Inside a portable pump case, one fitting must join the glove's hose to everything that works on its air. Distances run inward from the outer face of the 2.4 mm end wall, along the hose's axis. The hose plug enters 13.5 mm: 8.6 mm across its latch just behind the wall, then 7.6 mm, then a 6.8 mm nose from 8.8 mm on, with a 1.5 mm O-ring of 7.5 mm outside at 11.3 mm. Tubes of 3 mm bore arrive from both sides at 16.3 mm. A vent valve joins ahead at 24.3 mm and a relief valve 7.5 mm below the axis, each with its port in a 5 mm rubber sleeve, 4 mm long. A sensor's tube of 2.5 mm bore starts 9.6 mm above the axis, with a board at 13.6 mm. Screw posts stand at 7.8 mm, 9 mm either side, their tops 0.75 mm below the axis. The fitting must be airtight from -50 to +110 kPa; 20,000 a year.

Six connections in one moulding leave no joints to leak. I let every branch meet one upright bore at 16.3 mm, so a single core pin forms the junction and the other bores are straight pins that run up to it. Acetal gives the O-ring a smooth, slippery seat.

The socket is stepped: 9 mm where the latch needs room to spring, 7.8 mm for the plug's body, and 7.0 mm for the nose. With the plug's groove at 4.66 mm, the O-ring is pressed from 1.5 to 1.17 mm, or 22%.

Both side branches are barbs with a 3.3 mm shank and a 3.7 mm step. The vent and relief ports are 4.7 mm sockets, which squeeze the 5 mm sleeves. The sensor's branch climbs a 4.6 mm square tower and turns level into a nipple, so its tube stays under the board.

The plug latches in the end wall, so the fitting sees only about 4 N from pressure. A 1.5 mm lug plate with two screws holds that.

The part in CadQuery (millimetres):

```python
"""Air cross. Hose socket, with branches to both solenoid valves (the tubes from both sides), the vent valve (ahead), the relief valve (below) and the pressure sensor (above).

x runs inward along the hose's axis, with 0 at the middle of the case: the end wall's outer face is at x = -78.8. z is up."""

import math
import cadquery as cq

FINE_DRAFT = 0.6
AIR_BORE = 3
STUB_D = 5.4
VALVE_BORE = 1.6
TUBE_D = 5
TUBE_BORE = 3
BARB_L, BARB_GRIP, BARB_STEP = 4, 0.3, 0.2
CASE_L = 162
CASE_WALL = 2.4
CAP_T = 2.2
END_X = CASE_L / 2 - CAP_T
BOARD_Z = 13.6
CROSS_X, CROSS_REACH, CROSS_LUG, LUG_T, SOCKET_D, SOCKET_BORE, SOCKET_L = -62.5, 10, (-71, 9), 1.5, 10, 7, 13.5
LATCH_BORE = 7.8
LATCH_DEPTH = 8.5
LATCH_BARB = 0.5
RELIEF_Z = -7.5
DUMP_X = CROSS_X + 8
SENSOR_Z = BOARD_Z - 4
SENSE_BORE = 2.5
NIPPLE_L = 5
TOWER_W = 4.6
SMALL_SCREW = (2.2, 6.5, 4.2, 1.8)


def lean(height, angle):
    return height * math.tan(math.radians(angle))


def spun(outline, plane="XY"):
    """Revolves an outline of (length, radius) about the plane's x."""
    return cq.Workplane(plane).polyline(outline).close().revolve(360, (0, 0, 0), (1, 0, 0))


def cored_bore(mouth, floor, d, plane="XY"):
    """A drafted bore along the plane's x, of that diameter at its floor."""
    return spun([(mouth, 0), (mouth, d / 2 + lean(abs(floor - mouth), FINE_DRAFT)), (floor, d / 2), (floor, 0)], plane)


def barb(start, length, bore):
    """Outline of a barb for a tube of that bore, from its root to its tip; the length may be negative."""
    r = (bore + BARB_GRIP) / 2
    return [(start, r), (start + 0.55 * length, r), (start + 0.55 * length, r + BARB_STEP), (start + length, r - 0.1)]


UPRIGHT = cq.Plane((CROSS_X, 0, 0), (0, 0, 1), (0, 1, 0))


def cross_riser():
    """The upright bore of the air cross, which all its branches meet."""
    seat = (TUBE_D - BARB_GRIP) / 2
    return spun([(RELIEF_Z, 0), (RELIEF_Z, seat + 0.05), (RELIEF_Z + BARB_L, seat), (RELIEF_Z + BARB_L, AIR_BORE / 2),
                 (AIR_BORE, AIR_BORE / 2 - 0.1), (AIR_BORE, VALVE_BORE / 2 + 0.3), (SENSOR_Z + 1, VALVE_BORE / 2 + 0.2), (SENSOR_Z + 1, 0)], UPRIGHT)


def deep(depth):
    return depth - END_X


mouth = CASE_WALL - END_X + 0.15
room, nipple_root = LATCH_BORE / 2 + LATCH_BARB + 0.1, CROSS_X + TOWER_W / 2
sideways = cq.Plane((CROSS_X, 0, 0), (0, 1, 0), (0, 0, 1))
raised = cq.Plane((0, 0, SENSOR_Z), (1, 0, 0), (0, 0, 1))
seat = (TUBE_D - BARB_GRIP) / 2

socket = spun([(mouth, 0), (mouth, room + 1.2), (deep(5.5), room + 1.2), (deep(6.5), SOCKET_D / 2), (deep(SOCKET_L + 0.5), SOCKET_D / 2),
               (deep(SOCKET_L + 2), 3.6), (DUMP_X, 3.5), (DUMP_X, 0)])
lugs = (
    cq.Workplane("XY", origin=(CROSS_LUG[0], 0, 0))
    .box(6, 2 * CROSS_LUG[1] + 6, LUG_T)
    .edges("|Z").fillet(2)
    .faces(">Z").workplane()
    .pushPoints([(0, CROSS_LUG[1]), (0, -CROSS_LUG[1])])
    .hole(SMALL_SCREW[0] + 0.3)
)
shoulder = CROSS_REACH - BARB_L
half = [(shoulder, STUB_D / 2), *barb(shoulder, BARB_L, TUBE_BORE), (CROSS_REACH, 0)]
branches = spun([(-x, r) for x, r in half[::-1]] + half, sideways)
relief = spun([(RELIEF_Z, 0), (RELIEF_Z, 3.4), (0, 3.5), (0, 0)], UPRIGHT)
tower = (
    cq.Workplane("XY", origin=(CROSS_X, 0, 0))
    .rect(TOWER_W, TOWER_W)
    .extrude(SENSOR_Z + TOWER_W / 2, taper=FINE_DRAFT)
)
nipple = spun([(CROSS_X, 0), (CROSS_X, SENSE_BORE / 2 + 0.35), (nipple_root + NIPPLE_L - 1, SENSE_BORE / 2 + 0.25),
               (nipple_root + NIPPLE_L, SENSE_BORE / 2 - 0.05), (nipple_root + NIPPLE_L, 0)], raised)

cross = socket.union(lugs).union(branches).union(relief).union(tower).union(nipple)
cross = cross.cut(cross_riser()).cut(cored_bore(nipple_root + NIPPLE_L, CROSS_X, 1.1, raised))
for side in (-1, 1):
    cross = cross.cut(cored_bore(side * CROSS_REACH, 0, VALVE_BORE, sideways))
cross = cross.cut(cored_bore(DUMP_X, DUMP_X - BARB_L, 2 * seat))
cross = cross.cut(cored_bore(DUMP_X, CROSS_X, VALVE_BORE + 0.4))
cross = cross.cut(
    spun([(mouth, 0), (mouth, room + 0.05), (deep(5), room), (deep(5.7), LATCH_BORE / 2 + 0.05), (deep(LATCH_DEPTH), LATCH_BORE / 2), (deep(LATCH_DEPTH + 0.9), SOCKET_BORE / 2),
          (deep(SOCKET_L + 0.2), SOCKET_BORE / 2), (deep(SOCKET_L + 0.8), VALVE_BORE / 2 + 0.25), (CROSS_X, VALVE_BORE / 2 + 0.2), (CROSS_X, 0)])
)

result = cross
```
